Where a steel rack is bolted to an aluminium gripper jaw, something must spread the rack's pressure. The rack's shoulder is 9.96 mm in diameter with a 0.1 mm chamfer; from it stands an 8 mm neck with two flats 6.32 mm apart. The jaw has a round recess 12.2 mm wide and 1.2 mm deep, and in its floor a slot of 9.2 x 6.4 mm with 2 mm corner radii and a 0.3 mm chamfer for the neck. The shoulder must end level with the jaw's face. The nut pulls with 4.2 kN, and the finger adds up to 8.7 N m of bending. Each gripper has two such joints, so 6,000 pieces are used a year.

Bearing directly beside the slot, the shoulder would touch only about 13 mm² of aluminium: 4,200 / 13 = 320 MPa, too much for the jaw. A 12 mm washer spreads the force over some 49 mm², or 86 MPa. Its 1.2 mm thickness fills the recess and brings the shoulder level.

The hole follows the neck's section, 8.2 mm round and 6.6 mm across the flats. It leaves the shoulder 27 mm² of steel to bear on, where a plain round hole would leave 22 mm². The extra area lies above and below the flats, where the bending presses hardest.

A shaped hole rules out a standard washer. At 6,000 a year a compound die pays, cutting hole and outline in one stroke from C45 strip. The hole's corners have a 0.6 mm radius, half the thickness, to spare the punch. Tumbling removes the burr, and plating keeps off rust.

The model, in CadQuery:

```python
"""Rack washer."""

import math

import cadquery as cq

KEY_SLOT_W = 6.4
NECK_D = 8
WASHER_D = 12
WASHER_T = 1.2
WASHER_PLAY = 0.2  # the hole's excess over the neck's diameter and over the slot's width


def rack_washer_hole():
    """The neck's section with play; the rack's shoulder bears above and below its flats."""
    r = (NECK_D + WASHER_PLAY) / 2
    y = (KEY_SLOT_W + WASHER_PLAY) / 2
    x = math.sqrt(r**2 - y**2)
    return (
        cq.Workplane("XY")
        .moveTo(-x, -y)
        .lineTo(x, -y)
        .threePointArc((r, 0), (x, y))
        .lineTo(-x, y)
        .threePointArc((-r, 0), (-x, -y))
        .close()
        .extrude(WASHER_T)
        .edges("|Z")
        .fillet(WASHER_T / 2)
    )


washer = cq.Workplane("XY").circle(WASHER_D / 2).extrude(WASHER_T).cut(rack_washer_hole())

result = washer
```
